Wheel and pivot pins on a rail cart sit in slots that are open below, so that wheels can be changed from underneath. Something must close each slot.
- The slots are cut in the lower edge of 15 mm plates. Some are 32.5 wide, others 16.5. One design should serve both.
- Each edge has two M8 threads, 64 apart, centred on the slot and on the plate's thickness.
- In use the pins push upward, away from the opening. Only when the cart is craned does a wheel with its arm hang here: 25 kg at most, on two of these.
- The floor is 54 below the plate's edge, and 15 of that must stay free, screw heads included.
- It comes off and goes back on in service, in damp workshops.
- 240 a year.

With two slot widths but one screw spacing, a plain straight bar covers both. It is 90 mm of 15 x 8 flat bar in S235. The 15 mm width equals the plate's edge, so nothing sticks out at the sides and no edge needs milling.

Half of 25 kg is about 125 N. In the middle of the 64 mm between screws it bends the bar with 2 N m, or some 12 MPa. An 8 mm thickness is ample for that. With an M8 cap head below, the assembly reaches 16 mm under the edge and leaves 38 to the floor.

The bar is sawn, drilled with two 9 mm clearance holes and tumbled to take off the burrs. Paint would chip under the screw heads each time a wheel is changed, so it is zinc plated.

The part in build123d (millimetres):

```python
"""Keeper."""

from functools import cache
from build123d import *

CHEEK_T = 15
KEEPER_L = 90
KEEPER_W = CHEEK_T
KEEPER_T = 8
KEEPER_SCREWS = 64
CLEAR = {3: 3.2, 4: 4.5, 6: 6.6, 8: 9, 10: 11, 12: 13.5}
CUT = Mode.SUBTRACT


def both(size):
    return -size / 2, size / 2


def flat(width, height, thickness, holes=(), radius=0):
    """A rectangular plate about the origin; holes are (x, y, diameter)."""
    with BuildPart() as plate:
        with BuildSketch():
            RectangleRounded(width, height, radius) if radius else Rectangle(width, height)
            for x, y, d in holes:
                with Locations((x, y)):
                    Circle(d / 2, mode=CUT)
        extrude(amount=thickness)
    return plate.part


KEEPER_HOLES = [(x, 0, CLEAR[8]) for x in both(KEEPER_SCREWS)]


@cache
def make_keeper():
    return flat(KEEPER_L, KEEPER_W, KEEPER_T, KEEPER_HOLES)


result = make_keeper()
```
